- Closes the free end of a robot's sweeping roller and carries it in a ball bearing.
- Datum: the roller core's end face, on its axis; positive is outward. Sizes in mm.
- Core: ABS tube, bore 13.4, outside 17.2, with ribs up to 21. A sprue mark up to 0.6 high stands on its end face at radius 8.6.
- Bearing 683: bore 3, inner ring from 4 to 7. It sits in a fixed cap whose face is at 3.3, with a mouth 7.8 across.
- The chassis leaves a radius of 20 up to 3.5.
- 1,400 rpm; a jam puts up to 8 N on this end.
- Long hair winds along the roller toward the bearing.
- 50,000 a year.

The core is ABS, so this end is ABS too and can be glued in. A hollow spigot, 8 mm deep and 13.3 mm across at its root, centres it in the bore. A shallow groove in the flange's inner face steps over the sprue mark, which would otherwise hold the flange off.

A moulded stub would not keep a bearing seat true, so a 3 mm steel pin is pressed into a 2.97 mm hole in a central boss. It is gripped over 8.6 mm. The bearing's middle is 1.9 mm out from the plastic: 8 N × 1.9 mm is only 15 N mm, about 6 MPa in the pin.

Against hair, the flange is 22 mm across and stands higher than the ribs. Beyond it a 5.2 mm collar reaches into the cap's mouth and stops 0.4 mm from the inner ring. The part is moulded with its parting line at the flange.

CAD program (FreeCAD, mm):

```python
"""Roller idle end."""

import math
import FreeCAD as App
import Part
from FreeCAD import Vector

FINE_DRAFT = 0.5
SPRUE_MARK = 0.6  # room for what is left of a sprue
CORE_L = 154
CORE_R = 8.6
CORE_BORE = 13.4
FLANGE_R = 11
FLANGE_T = 2
CAP_X = 80.3


def lean(height, draft):
    return abs(height) * math.tan(math.radians(draft))


def peg(d, z0, z1, draft=0):
    """A boss or a hole, d across at z0; with draft it narrows toward z1."""
    height = abs(z1 - z0)
    base = Vector(0, 0, z0)
    direction = Vector(0, 0, z1 - z0)
    if draft:
        return Part.makeCone(d / 2, d / 2 - lean(height, draft), height, base, direction)
    return Part.makeCylinder(d / 2, height, base, direction)


def boss(d, tip, root):
    """A drafted boss that is d across at its tip."""
    return peg(d + 2 * lean(tip - root, FINE_DRAFT), root, tip, FINE_DRAFT)


def turned(profile):
    """A profile of (r, z) turned about z."""
    points = [Vector(r, 0, z) for r, z in profile]
    face = Part.Face(Part.makePolygon(points + points[:1]))
    return face.revolve(Vector(0, 0, 0), Vector(0, 0, 1), 360)


def roller_end():
    """A flange, with a spigot that is glued into the core and a groove that clears the mark of the core's sprue."""
    groove = [(CORE_R - 1.5, 0), (CORE_R - 1.3, SPRUE_MARK), (CORE_R + 1.3, SPRUE_MARK), (CORE_R + 1.5, 0)]
    return turned([(0, FLANGE_T), (0, 0), (4.7, 0), (4.8, -8), (CORE_BORE / 2 - 0.12, -8), (CORE_BORE / 2 - 0.05, 0), *groove, (FLANGE_R, 0), (FLANGE_R, FLANGE_T)])


end = roller_end().multiFuse([boss(6.4, -8, 0), peg(5.2, FLANGE_T, CAP_X + 0.3 - CORE_L / 2)])
end = end.cut(peg(2.972, -5, 10))  # a 3 mm pin is pressed in

result = end.removeSplitter()
Part.show(result)
```
